On a gearbox shaft, a bevel wheel must stand exactly 6 mm from the end of a helical pinion that is cut into the same shaft. Please design what keeps that distance.

The shaft between them measures 28.04 mm. The pinion's end face is toothed, 28.6 mm at the roots and 37.6 mm at the tips. The wheel's hub is 42 mm across, with a 28 mm bore, and is pressed on after your part. The pinion pushes toward the wheel with up to 1 kN. Everything turns together at up to 1,200 rpm in oil. We build 400 gearboxes a year.

A plain ring does this, turned from C45 tube so that there is little to bore out. Only its 6 mm length matters, because it places the bevel wheel in its mesh.

The bore is 28.2 mm. It slips over the press seat without marking it, and the fit is left to the wheel.

The outside is 36 mm: far enough out to rest on the ends of the teeth, yet below their tips, so nothing stands proud beside the mesh. Roughly half of that contact ring is tooth and half is gap, about 150 mm², so 1 kN presses with about 7 MPa. Soft steel is enough. All four edges are broken by 0.5 mm, so that no burr holds the faces apart.

The part in build123d (millimetres):

```python
"""Bevel spacer."""

from build123d import *

LEAD_IN = 0.5
MIDDLE_CONE_X = 32
PINION_FACE = 36
MESH_X = -MIDDLE_CONE_X + PINION_FACE / 2
BEVEL_BORE = 28
BEVEL_HUB_FRONT = 10
TEETH_END = MESH_X + PINION_FACE / 2
BEVEL_SPACER = (BEVEL_BORE + 0.2, 36, BEVEL_HUB_FRONT - TEETH_END)


def chamfered(profile):
    """The corners (r, z) of a turned profile; a third number breaks that corner by so much."""
    points = []
    for before, corner, after in zip(profile[-1:] + profile, profile, profile[1:] + profile[:1]):
        here = Vector(*corner[:2])
        if len(corner) == 2:
            points.append(corner)
        else:
            points += [tuple(here + (Vector(*other[:2]) - here).normalized() * corner[2])[:2] for other in (before, after)]
    return points


def section(profile):
    """The half section of a turned piece, to be revolved about Z."""
    with BuildSketch(Plane.XZ) as half:
        with BuildLine():
            Polyline(*chamfered(profile), close=True)
        make_face()
    return half.sketch


def ring_profile(bore, outside, length, edge=LEAD_IN):
    return [(bore / 2, 0, edge), (outside / 2, 0, edge), (outside / 2, length, edge), (bore / 2, length, edge)]


profile = ring_profile(*BEVEL_SPACER)

with BuildPart() as piece:
    revolve(section(profile), Axis.Z)

result = piece.part
```
